This length of gearbox housing holds two planetary stages, whose acetal planets run in 46 internal teeth of module 0.5, 20 degrees pressure angle and 0.3 profile shift from 0 to 12 mm and from 15.4 to 20.4 mm behind its front joint face, and it passes up to 2 Nm forward. At the front it meets a ring of 34 mm diameter with two 2 mm dowels at 20 and 200 degrees on a 29.5 mm circle, which also has four M2.5 tie screws at 0, 90, 180 and 270 degrees running right through. At the rear, 25.5 mm from the front face, a motor flange seats on a 0.3 mm gasket and enters with a 24.97 mm spigot 4.4 mm deep, behind a 0.5 mm washer, and must be locked against turning by four 2 mm radial pins at 45 degrees to the screws; volume is 20,000 a year.

Acetal planets do not stress steel flanks much, so plain C45 is enough, blackened against rust. The ring is turned and its teeth are broached in one pull. For that the rear recess is 25 mm wide, just over the 24.55 mm root circle, so the broach runs out freely.

The recess is 5.2 mm deep and centres the spigot. The teeth end there with a lead-in for the planets.

The outside follows the neighbour's 34 mm. The 2.7 mm screw holes then keep 0.9 mm of wall to the outside and to the recess. The dowel holes are 2.03 mm, a close slip, because no spigot centres this joint. At 2 Nm each dowel carries only 2,000 / 29.5 = 68 N.

The radial pins are pressed into holes 2.2 mm from the rear face. That leaves 1.2 mm to the edge, which is tight, but further in they would run close to the spigot's end.

The model, in build123d:

```python
"""Rear ring gear."""

from math import acos, cos, degrees, pi, radians, sin, tan
from build123d import *

LEAD_IN = 0.3
PRESS = 0.02
FLANGE_L = 17
MOUNT_ANGLE = 45
SPIGOT_D = 25
SPIGOT_END = 25.7
MODULE = 0.5
PRESSURE_ANGLE = 20
THINNING = 0.03
RING = (46, 0.3, 22.4)
RING_MOUTH = RING[2] + 2 * LEAD_IN
IN_FACE = 5
IN_CARRIER_T = 3
MID_FACE = 12
MID_CARRIER_T = 4
SLOW_FACE = 9
OUT_CARRIER_T = 7
CARRIER_GAP = 0.5
END_PLAY = 0.2
WASHER_T = 0.5
OUT_CARRIER_Z = SPIGOT_END + WASHER_T + CARRIER_GAP
STAGE3_Z = OUT_CARRIER_Z + OUT_CARRIER_T + END_PLAY
MID_CARRIER_Z = STAGE3_Z + SLOW_FACE + END_PLAY
STAGE2_Z = MID_CARRIER_Z + MID_CARRIER_T + END_PLAY
IN_CARRIER_Z = STAGE2_Z + MID_FACE + END_PLAY
STAGE1_Z = IN_CARRIER_Z + IN_CARRIER_T + END_PLAY
REAR_WASHER_Z = STAGE1_Z + IN_FACE + END_PLAY
HOUSING_D, FRONT_RING_L, REAR_RING_L, SEAM = 34, 30, 25.5, 0.1
KEY_PIN_D = 2
KEY_PIN_L = 6
KEY_PIN_BACK = 2.2
GASKET_T = 0.3
TIE_PCD = 29.5
TIE_HOLE = 2.7
DOWEL_D = 2
DOWEL_ANGLE = 20
DOWEL_DRILLED = 5.5
DOWEL_SLIP = DOWEL_D + 0.03
REAR_ROOM = 0.3
FRONT_RING_Z = FLANGE_L + GASKET_T
REAR_RING_Z = FRONT_RING_Z + FRONT_RING_L
BELL_Z = REAR_RING_Z + REAR_RING_L + GASKET_T
REAR_RECESS = BELL_Z - GASKET_T - REAR_WASHER_Z + REAR_ROOM


def polar(radius, angle):
    return radius * cos(radians(angle)), radius * sin(radians(angle))


def lean(height, draft):
    return height * tan(radians(draft))


def bolt_circle(diameter, count, start=0):
    return [polar(diameter / 2, start + 360 * k / count) for k in range(count)]


TIES = bolt_circle(TIE_PCD, 4)
DOWELS = bolt_circle(TIE_PCD, 2, DOWEL_ANGLE)
KEY_ANGLES = [MOUNT_ANGLE + 90 * k for k in range(4)]


def half_section(*corners):
    """Half of a round piece's section, from corners (diameter, z) or (diameter, z, fillet radius)."""
    with BuildSketch(Plane.XZ) as section:
        with BuildLine():
            Polyline([(c[0] / 2, c[1]) for c in corners], close=True)
        make_face()
        for d, z, radius in (c for c in corners if len(c) == 3):
            fillet(section.vertices().sort_by_distance((d / 2, z, 0))[0], radius)
    return section.sketch


def turned(*corners):
    with BuildPart() as piece:
        revolve(half_section(*corners), Axis.Z)
    return piece.part


def blind_hole(d, depth):
    """A drilled hole along +z, with the drill's point."""
    return turned((0, 0), (d, 0), (d, depth), (0, depth + lean(d / 2, 20)))


def countersink(mouth):
    return turned((0, 0), (mouth, 0), (0, mouth / 2))


def downward(points, z):
    return [Location((x, y, z), (180, 0, 0)) for x, y in points]


def inward(angle, radius, z):
    return Rot(0, 0, angle) * Pos(radius, 0, z) * Rot(0, -90, 0)


def toothed(teeth, shift, tip_d, root_d=None, thinning=THINNING, full_root=False):
    """Involute outline with rounded roots and a tooth on +x; a full root is one arc between the flanks' ends on the base circle."""
    alpha, pitch_r = radians(PRESSURE_ANGLE), MODULE * teeth / 2
    base_r, tip_r = pitch_r * cos(alpha), tip_d / 2
    root_r = root_d / 2 if root_d else pitch_r - MODULE * (1.25 - shift)
    foot_r = root_r if root_d else base_r if full_root else root_r + 0.2 * MODULE
    thickness = MODULE * (pi / 2 + 2 * shift * tan(alpha)) - thinning

    def half_angle(r):
        roll = acos(min(base_r / r, 1))
        return degrees(thickness / (2 * pitch_r) + tan(alpha) - alpha - tan(roll) + roll)

    start_r = base_r if base_r > foot_r + 0.1 * MODULE else foot_r
    radii = [start_r + (tip_r - start_r) * k / 4 for k in range(5)]
    with BuildSketch() as outline:
        with BuildLine():
            for k in range(teeth):
                mid, pitch = 360 * k / teeth, 360 / teeth
                for side in (-1, 1):
                    flank = [polar(r, mid + side * half_angle(r)) for r in radii]
                    Spline(flank)
                    if start_r > foot_r:
                        Line(polar(foot_r, mid + side * half_angle(foot_r)), flank[0])
                ThreePointArc(polar(tip_r, mid - half_angle(tip_r)), polar(tip_r, mid), polar(tip_r, mid + half_angle(tip_r)))
                ThreePointArc(polar(foot_r, mid + half_angle(foot_r)), polar(root_r, mid + pitch / 2),
                              polar(foot_r, mid + pitch - half_angle(foot_r)))
        make_face()
    return outline.sketch


def ring_gaps():
    """The room inside the ring gear's teeth."""
    teeth, shift, bore = RING
    return toothed(teeth, shift, MODULE * (teeth + 2 * shift + 2.5), bore, -THINNING)


def ring_gear(length, recess):
    """A length of ring gear; its recess, for a flange's spigot, opens at z = 0 and its seam face is at the top."""
    c, bore = LEAD_IN, RING[2] - 1
    with BuildPart() as gear:
        revolve(half_section(
            (SPIGOT_D + 2 * c, 0), (HOUSING_D - 2 * SEAM, 0), (HOUSING_D, SEAM), (HOUSING_D, length - SEAM),
            (HOUSING_D - 2 * SEAM, length), (bore, length), (bore, recess), (SPIGOT_D, recess), (SPIGOT_D, c)), Axis.Z)
        extrude(ring_gaps(), length, mode=Mode.SUBTRACT)
        with Locations(*TIES):
            Hole(TIE_HOLE / 2)
    return gear.part


with BuildPart() as gear:
    with Locations(*downward([(0, 0)], REAR_RING_L)):
        add(ring_gear(REAR_RING_L, REAR_RECESS))
    with Locations(*downward([(0, 0)], REAR_RING_L - REAR_RECESS)):
        add(countersink(RING_MOUTH), mode=Mode.SUBTRACT)
    with Locations(*DOWELS):
        add(blind_hole(DOWEL_SLIP, DOWEL_DRILLED), mode=Mode.SUBTRACT)
    with Locations(*[inward(angle, HOUSING_D / 2, REAR_RING_L - KEY_PIN_BACK) for angle in KEY_ANGLES]):
        Cylinder((KEY_PIN_D - PRESS) / 2, 2 * KEY_PIN_L, mode=Mode.SUBTRACT)

result = gear.part
```
